Two driven wheels carry a 10 kg robot through furnished flats, and each needs a tyre.

- Wheel: 80 mm over the tyre, 25 mm wide.
- It sits on a nylon rim 25 mm wide. The rim's radius is 34.6 mm at the inner edge, 35 mm at 17.4 mm from there, and 34.9 mm at the outer edge. The tyre must not stand out past the rim's sides.
- A fixed arch comes within 43 mm of the axis.
- Load: up to 49 N on the floor; 1.8 N m peak torque in both directions.
- It must climb square door sills 15 mm high, and grip wood, tile and carpet with a friction of about 0.7.
- It must not creep round or off the rim, or mark floors.
- Quantity: 60,000 a year.

Friction alone would not lift a wheel over a square edge: one 15 mm high asks tan 51° = 1.25 of it, not 0.7. So the tread needs lugs that hook it. I cut 30 grooves right across the tread, some 3.2 mm wide and 1.4 mm deep. At a pitch of 251 / 30 = 8.4 mm this leaves lugs of about 5 mm.

A sill's edge is straight and wider than the tyre, so it drops only into a groove that runs from side to side. Two staggered rows with an unbroken band between them would roll a little more quietly on hard floors, but the edge would lie on the band and on the other row's lugs, and leave the wheel to friction. At the full depth of a groove the sill's square corner takes up 1.4 x (tan 51° + tan 39°) = 2.9 mm of its width, and the groove has 3.0 mm even at its narrowest, in the middle.

TPU grips, wears well and can be injected straight over the nylon rim. That saves a separate fitting step, and the rim's slight crown holds the tyre sideways. The peak torque pulls with 1.8 / 0.035 = 51 N on some 5,500 mm² of joint, only 0.01 MPa.

The tyre is 5 mm thick at the middle. Its tread falls by 0.15 mm toward the sides and has 2 mm bevels. The mould parts at the middle of the tread, and the grooves open to each side, so both halves draw without slides.

The model, in CadQuery:

```python
"""Tyre. The wheel turns about the z axis; the rim's inner edge lies at z = 6, its outer edge at z = 31."""

import math
import cadquery as cq

WALL = 2.5
DRAFT = 1
TRACK, TYRE_D, TYRE_W, RIM_D, TREADS = 260, 80, 25, 70, 30
CASE_X = 111.5
SHAFT_END = 25


def oblong(x0, x1, y0, y1, z):
    """A rectangle between its sides, at height z."""
    return cq.Wire.makePolygon([(x0, y0, z), (x1, y0, z), (x1, y1, z), (x0, y1, z)], close=True)


WHEEL_Z = TRACK / 2 - CASE_X  # the tyre's middle
WEB_Z = SHAFT_END - 0.1 - WALL  # inner face of the web that carries the rim; the rim's radius is greatest at 1 mm above it
RIM_PROFILE = [(RIM_D / 2 - 0.4, WHEEL_Z - TYRE_W / 2), (RIM_D / 2, WEB_Z + 1), (RIM_D / 2 - 0.1, WHEEL_Z + TYRE_W / 2)]

low, high, r = RIM_PROFILE[0][1], RIM_PROFILE[2][1], TYRE_D / 2
tyre = (
    cq.Workplane("XZ")
    .polyline(RIM_PROFILE + [(r - 2, high), (r - 0.15, high - 2), (r, WHEEL_Z), (r - 0.15, low + 2), (r - 2, low)])
    .close()
    .revolve(360, (0, 0, 0), (0, 1, 0))
)

# grooves right across the tread, so that a sill's straight edge drops in; they narrow by the draft to the middle, where the mould parts
waist = TYRE_W / 2 * math.tan(math.radians(DRAFT))
rings = [oblong(r - 1.6 + less, r + 2, less - 1.7, 1.7 - less, z) for z, less in ((low, 0), (WHEEL_Z, waist), (high, 0))]
groove = cq.Solid.makeLoft(rings, True)
grooves = [groove.rotate((0, 0, 0), (0, 0, 1), (k + 0.25) * 360 / TREADS) for k in range(TREADS)]
tyre = tyre.cut(cq.Compound.makeCompound(grooves))

result = tyre
```
